A welding spindle needs a hollow shaft that a motor turns at up to 3,000 rpm and 45 N m, while another spindle slides 10 mm either way inside it. All heights are from the shaft's lower end. Outside sit a 60 × 95 × 18 mm ball bearing from 22 to 40 mm, held from below by an M60 × 2 nut 14 mm high; a bonded rotor of 60 mm bore from 72 to 152; a resolver ring of 55 mm bore from 174 to 192; and a 50 × 80 × 16 mm bearing from 208 to 224.

The sliding spindle is 40 mm thick up to height 68, and 32 mm above. It runs in bushes of 40 × 48 × 20 mm at the bottom and 32 × 36 × 20 mm at the top. Two opposite keys, 8 mm wide and 32 long, are centred at 48 mm and reach a radius of 23 mm. Forty shafts a year are wanted.

Everything here is round except the keyways, so the shaft is turned from 16MnCr5 in one 224 mm piece. Its widest part is a 68 mm collar. The lower bearing is clamped against the collar's underside, the rotor rests on its top, and each ring slides on from its own end.

The bore is 41 mm up to height 82 and 34 mm above, so it clears the sliding spindle and only the bushes guide it. The spindle's shoulder rises to 78 mm and never meets the step.

Two keyways, 8.08 mm wide, run in from the bottom to 76 mm, past the keys' highest point. At 45 N m each key flank carries about 1 kN on 60 mm², or 17 MPa. The keyways are case hardened because the keys slide under that load. Beside the thread they still leave 4.8 mm of wall. The seats of bearings and bushes are ground last.

CAD program (CadQuery, mm):

```python
"""Spindle shaft. Its lower end lies at z = 228, so each z here is the height from that end plus 228."""

import math
import cadquery as cq

SNUG = 0.012
BOND = 0.1
KEY_PLAY = 0.08  # of a feather key in the keyway that it slides in, DIN 6885 D10
BEARINGS = {"6012": (60, 95, 18)}
STROKE = 10
STATOR_Z = (288, 388)
UPPER_BEARING_Z = 436
LOWER_BEARING_Z = 250
EDGE = 0.5  # lead-in chamfer


def steps(z, *runs):
    """One side of a turned profile, upward from z: (diameter, to)."""
    points = []
    for d, to in runs:
        points, z = points + [(d / 2, z), (d / 2, to)], to
    return points


KEY_WIDTH, KEY_HEIGHT, KEY_LENGTH, KEY_FLOOR, KEY_Z = 8, 7, 32, 16, 276  # floor: the radius of its pocket's floor
SHAFT_Z, LOWER_BUSH, UPPER_BUSH = (228, UPPER_BEARING_Z + 16), (40, 48, 20), (32, 36, 20)  # the sliding spindle runs in a bronze bush at each end of the shaft
SHAFT_NUT = (60, 80, 14)
CAP_Z = LOWER_BEARING_Z + BEARINGS["6012"][2]
SHAFT_THREAD = (LOWER_BEARING_Z - SHAFT_NUT[2] - 2, LOWER_BEARING_Z - 1)

outside = steps(
    SHAFT_Z[0],
    (57, SHAFT_THREAD[0]),
    (SHAFT_NUT[0], SHAFT_THREAD[1]),
    (57, SHAFT_THREAD[1] + 4),
    (60 + SNUG, CAP_Z),
    (68, STATOR_Z[0] + 12),
    (60 - BOND, STATOR_Z[1] - 2),
    (55 - BOND, UPPER_BEARING_Z),
    (50 + SNUG, SHAFT_Z[1]),
)
inside = steps(
    SHAFT_Z[0],
    (LOWER_BUSH[1], SHAFT_Z[0] + LOWER_BUSH[2]),
    (41, 310),
    (34, SHAFT_Z[1] - UPPER_BUSH[2]),
    (UPPER_BUSH[1], SHAFT_Z[1]),
)

# The square outer corners that get a lead-in chamfer, as (r, z)
corners = [outside[k] for k in (0, 2, 3, 6, 8, 9, 11, 13, 15)] + [inside[k] for k in (0, 2, 7)]

shaft = (
    cq.Workplane("XZ")
    .polyline(outside + inside[::-1])
    .close()
    .revolve(360, (0, 0, 0), (0, 1, 0))
    .edges("%CIRCLE")
    .filter(lambda e: any(math.dist((e.radius(), e.Center().z), p) < 1e-3 for p in corners))
    .chamfer(EDGE)
)

# Two opposite keyways, for keys that slide so far
keyway_end = KEY_Z + KEY_LENGTH / 2 + STROKE + 2
keyway_floor = KEY_FLOOR + KEY_HEIGHT + 0.3
keyways = (
    cq.Workplane("XY", origin=(0, 0, SHAFT_Z[0]))
    .rect(2 * keyway_floor, KEY_WIDTH + KEY_PLAY)
    .extrude(keyway_end - SHAFT_Z[0])
)

result = shaft.cut(keyways)
```
